Inside a screw compressor's oil tank, a cap must close the chamber of the discharge bearings. Two air pipes stand on it. Positions are y/z in mm from midway between the rotor axes.

- Chamber: overlapping bores of 94 at 42/0, 62 at -42/0, 68 at -5/26, 18 at -10/-14, 22 at 97/0 and 20 at -74/14. The shafts end 9 mm below its rim. Its two drains open beside it in the same face, with mouths of 18 at -68/-22 and 82/-35.
- Air passages, 34 mm: -11/-47 outward, 52/86 inward.
- M10 threads in the housing: -88/-7 and 103/-41 for the cap alone; -45/-57, 23/-57, 14/76, 90/76, 100/36 and -48/49 shared with the pipes' feet and a stay.
- Gaskets of 0.8 mm lie on both sides.
- Load: up to 15 bar in the tank, almost none in the chamber.
- It goes in through an eight-sided opening, 284 x 264 mm.
- Oil mist at 80 °C. We build 3,000 a year.

The tank's pressure presses this cap onto its seat, so it needs stiffness more than strong screws. A flat plate does that without a pattern: S235, laser cut and ground on both faces, because a gasket seals on each.

It is 14 mm thick, with a 4 mm recess over the chamber. The remaining 10 mm spans a room up to 94 mm high. Taken as a simple strip, 0.75 x 1.5 x 94² / 10² gives 99 MPa, under half of the steel's yield.

Two 34 mm holes continue the air passages. Eight 11 mm holes take M10 screws. Six of these also hold the pipes' feet and the stay, and run through into the housing. One set of screws thus clamps pipes, cap and gaskets together, and the cap needs no threads of its own.

At 220 by 187 mm it passes the tank's opening.

The model, in CadQuery:

```python
"""Bearing cap. x = 0 is its face toward the chamber. The rotor axes, from which the brief counts z, lie at z = 154 here."""

import cadquery as cq

M10_CLEAR = 11
AXIS_Z, CENTRES = 154, 84
MALE, FEMALE = (CENTRES / 2, AXIS_Z), (-CENTRES / 2, AXIS_Z)  # y, z
RETAINER_SCREWS = [(-10, 188), (-10, 140), (97, AXIS_Z), (-74, 168)]  # y, z of the screws in the chamber; the last three stand in bays of their own
NUT_BORES, SCREW_BAYS = [(MALE, 94), (FEMALE, 62), ((-5, 180), 68)], list(zip(RETAINER_SCREWS[1:], (18, 22, 20)))
NUT_ROOM = NUT_BORES + SCREW_BAYS  # bores that make the bearing chamber
CAP_T = 14
CAP_RECESS = 4
CAP_OUTLINE = [(-104, 136), (-99, 164), (-58, 216), (8, 267), (76, 267), (116, 226), (116, 104), (60, 80), (-62, 80), (-90, 104)]
CAP_SCREWS, STAY_SCREW = [(-88, 147), (103, 113)], (-48, 203)
PORT_D = 34
RISER_PORT, TAKE_OFF_PORT = (-11, 107), (52, 240)
FOOT_EARS = [(-34, -10), (34, -10)]
TAKE_OFF_EARS = [(-38, -10), (38, -10), (48, -50)]
RISER_SCREWS, TAKE_OFF_SCREWS = [[(y + a, z + b) for a, b in ears] for (y, z), ears in ((RISER_PORT, FOOT_EARS), (TAKE_OFF_PORT, TAKE_OFF_EARS))]
FOOT_SCREWS = RISER_SCREWS + TAKE_OFF_SCREWS


def nut_room():
    room = cq.Workplane("YZ")
    for at, d in NUT_ROOM:
        room = room.union(cq.Workplane("YZ").center(*at).circle(d / 2).extrude(CAP_RECESS))
    return room


cap = (
    cq.Workplane("YZ")
    .polyline(CAP_OUTLINE)
    .close()
    .extrude(CAP_T)
    .edges("|X")
    .fillet(12)
    .copyWorkplane(cq.Workplane("YZ"))
    .pushPoints([*CAP_SCREWS, STAY_SCREW, *FOOT_SCREWS])
    .circle(M10_CLEAR / 2)
    .cutThruAll()
    .copyWorkplane(cq.Workplane("YZ"))
    .pushPoints([RISER_PORT, TAKE_OFF_PORT])
    .circle(PORT_D / 2)
    .cutThruAll()
    .cut(nut_room())
)

result = cap
```
